I need the plate that a robot's lift frame stands on. It lies on a steel deck and spreads the frame's load to eight M12 screws, which go into bars under the deck. Datum: the middle of the screw pattern, x across, y to the rear.

- M12 screws: x ±75 and ±150, y ±145
- Two uprights, 60 × 120 tube, long side along y: centres x ±123, y +11. They stay on for good, with ribs that reach 72 in front of them and 45 behind.
- Four posts, Ø24 with a Ø16 × 3 spigot, each held by an M10 screw down its middle: x ±65, y −120 and +102. They carry the lift's drive and must stand true to the rails on the uprights.
- A screw head under the drive comes down to 17 above the deck at x 0, y +75.
- Cabinet parts begin at x ±199.

Worst load: 3,400 N m overturning, and 2,900 N m about the vertical. Indoors. 150 a year.

The plate has to take two welded uprights and hold four posts true to the rails. I cut it by laser from 15 mm S235, which welds well to the tubes. It is 350 × 340, enough to reach round all eight screws.

Sideways, overturning puts 3,400 × 0.15 / (4 × 0.15² + 4 × 0.075²) = 4,500 N on each outer M12 screw; to the front or rear it is 3,400 × 0.145 / (8 × 0.145²) = 2,900 N. It is worst toward a corner, where both add up: √(4,500² + 2,900²) = 5,400 N on the corner screw.

The posts' M10 threads and Ø16 seats, 3.5 deep, are cut after the frame is welded and are set out from the rails' seats. Cut earlier, they would move with the weld. The thickness leaves over 10 mm of thread under each seat.

Nothing bears on the middle, so a 90 × 250 window takes out about 2.6 kg. It also leaves the screw head under the drive free, where solid plate would pass only 2 mm below it.

The part in CadQuery (millimetres):

```python
"""Lift foot. The middle of the screw pattern lies at x 0, y 870; the underside is z = 0."""

import cadquery as cq

FRAME_T, FOOT_X, FOOT_Y = 15, 175, (700, 1040)
FOOT_BOLT_X, FOOT_BOLT_Y = (75, 150), (725, 1015)
POSTS = [(x, y) for x in (-65, 65) for y in (750, 972)]
POST_SPIGOT = (16, 3)
FIT = 0.04
CLEAR = {3: 3.4, 4: 4.5, 5: 5.5, 6: 6.6, 8: 9, 10: 11, 12: 13.5, 16: 17.5}


def oblong(w, h, radius, at):
    return (
        cq.Workplane("XY")
        .center(*at)
        .rect(w, h)
        .extrude(FRAME_T)
        .edges("|Z")
        .fillet(radius)
    )


FOOT_BOLTS = [(side * x, y) for side in (-1, 1) for x in FOOT_BOLT_X for y in FOOT_BOLT_Y]


def make_lift_foot():
    middle = (0, sum(FOOT_Y) / 2)
    top = cq.Workplane("XY", origin=(0, 0, FRAME_T))
    return (
        oblong(2 * FOOT_X, FOOT_Y[1] - FOOT_Y[0], 15, middle)
        .cut(oblong(90, 250, 20, middle))
        .copyWorkplane(top)
        .pushPoints(FOOT_BOLTS)
        .hole(CLEAR[12])
        .copyWorkplane(top)
        .pushPoints(POSTS)
        .cboreHole(10, POST_SPIGOT[0] + FIT, POST_SPIGOT[1] + 0.5)
    )


result = make_lift_foot()
```
